An air control box of 1.5 kg hangs on the outside of a dispenser's column. Design the bracket that carries it and closes its open side; 300 a year.

Datum: 1.5 mm below the bottom middle of the box's front, x toward the column, y rearward, z up.
- Column face at x 38.5, from y 7 to 119, with M4 threads at y 28 and 108, z 48 and 160. A cable in a 10 mm grommet comes through at y 68, z 70.
- The box: x ±28.5, y 0 to 150, z 1.5 to 178.5, open toward the column and at the bottom. Its lid reaches x 30.5 and z 182. It lifts off upward.
- It is screwed to three tapped blocks that this piece carries. Two stand at the bottom, just inside the box's front and rear, with M4 threads at x ±7, y 6.5 and 143.5. One is on the column side, at y 143.5, z 151 and 165.
- M4 heads at z 15 in the box's front and rear must stay reachable.
- Valve screw heads, 1.7 mm proud of the outer side at z 12 and 30, should be hidden.

Fifteen newtons at 38.5 mm from the column make 580 N mm. Over screws 112 mm apart that is a pull of about 5 N, so thin sheet is enough. I use 1.5 mm 5052-H32, which bends without cracking at an inner radius of 1.5 mm, laser-cut and folded from one blank.

The wall toward the column is 183 mm high. It takes the four column screws and covers the box's open side, but doesn't seal it: its inner face is 8.5 mm from the box's edge and 6.5 mm from the lid's, so slots of 8.5 mm stay open at front and rear, and one of 6.5 mm along the top. They let dust in, and the wider ones a slim finger, but only air parts and 24 V lie behind them. The opposite kerb is 35 mm high and stands 2.5 mm off the box, so it hides the valve screws without touching their heads.

Front and rear lips are 10 mm high and end just below the M4 heads at z 15. Every flange is shorter than its edge of the blank, so the bends don't meet in the corners. The lips and the kerb are bent first and the tall wall last, while the brake can still reach. The cable hole is 10.5 mm, for the grommet.

The model, in CadQuery:

```python
"""Air box tray."""

import cadquery as cq

CLEARANCE = {3: 3.4, 4: 4.5, 5: 5.5, 6: 6.6}
BOX_T = 1.5
BOX_D = 150
TRAY_X, TRAY_D, TRAY_WALL, TRAY_KERB, TRAY_LIP = (-32.5, 38.5), 161, 183, 35, 10
BOX_FOOT_SIZE = (24, 10, 20)
BOX_FOOT_SCREWS = 14
BOX_STAY_Z = 158
TRAY_SCREWS, BOX_CABLE_AT, BOX_CABLE_D = [(y, z) for y in (28, 108) for z in (48, 160)], (68, 70), 10

TRAY_W = TRAY_X[1] - TRAY_X[0]
TRAY_CENTRE = (sum(TRAY_X) / 2, BOX_D / 2)
TRAY_FLANGES = {(0, -1): (TRAY_W - 7, TRAY_LIP), (0, 1): (TRAY_W - 7, TRAY_LIP), (-1, 0): (TRAY_D - 16, TRAY_KERB), (1, 0): (TRAY_D - 10, TRAY_WALL)}
BOX_FEET_Y = (BOX_T + BOX_FOOT_SIZE[1] / 2, BOX_D - BOX_T - BOX_FOOT_SIZE[1] / 2)
BOX_FOOT_HOLES = [(s * BOX_FOOT_SCREWS / 2, y) for y in BOX_FEET_Y for s in (-1, 1)]
BOX_STAY_HOLES = [(BOX_FEET_Y[1], BOX_STAY_Z + s * BOX_FOOT_SCREWS / 2) for s in (-1, 1)]  # a third foot, on the tall wall


def flange(side, length, height, t=BOX_T):
    """A flange on the (x, y) side of the tray, bent up at a radius of t."""
    i, j = side
    origin = (TRAY_CENTRE[0] + i * TRAY_W / 2, TRAY_CENTRE[1] + j * TRAY_D / 2, 0)
    return (
        cq.Workplane(cq.Plane(origin=origin, xDir=(i, j, 0), normal=(j, -i, 0)))
        .moveTo(-3 * t, 0)
        .lineTo(-2 * t, 0)
        .tangentArcPoint((0, 2 * t), relative=False)
        .lineTo(0, height)
        .lineTo(-t, height)
        .lineTo(-t, 2 * t)
        .tangentArcPoint((-2 * t, t), relative=False)
        .lineTo(-3 * t, t)
        .close()
        .extrude(length / 2, both=True)
    )


tray = (
    cq.Workplane("XY")
    .center(*TRAY_CENTRE)
    .rect(TRAY_W - 4 * BOX_T, TRAY_D - 4 * BOX_T)
    .extrude(BOX_T)
)
for side, (length, height) in TRAY_FLANGES.items():
    tray = tray.union(flange(side, length, height))

foot_holes = cq.Workplane("XY").pushPoints(BOX_FOOT_HOLES).circle(CLEARANCE[4] / 2).extrude(BOX_T)

wall = cq.Workplane("YZ", origin=(TRAY_X[1], 0, 0))
wall_holes = wall.pushPoints(TRAY_SCREWS + BOX_STAY_HOLES).circle(CLEARANCE[4] / 2).extrude(-BOX_T)
cable_hole = wall.pushPoints([BOX_CABLE_AT]).circle((BOX_CABLE_D + 0.5) / 2).extrude(-BOX_T)

result = tray.cut(foot_holes).cut(wall_holes).cut(cable_hole)
```
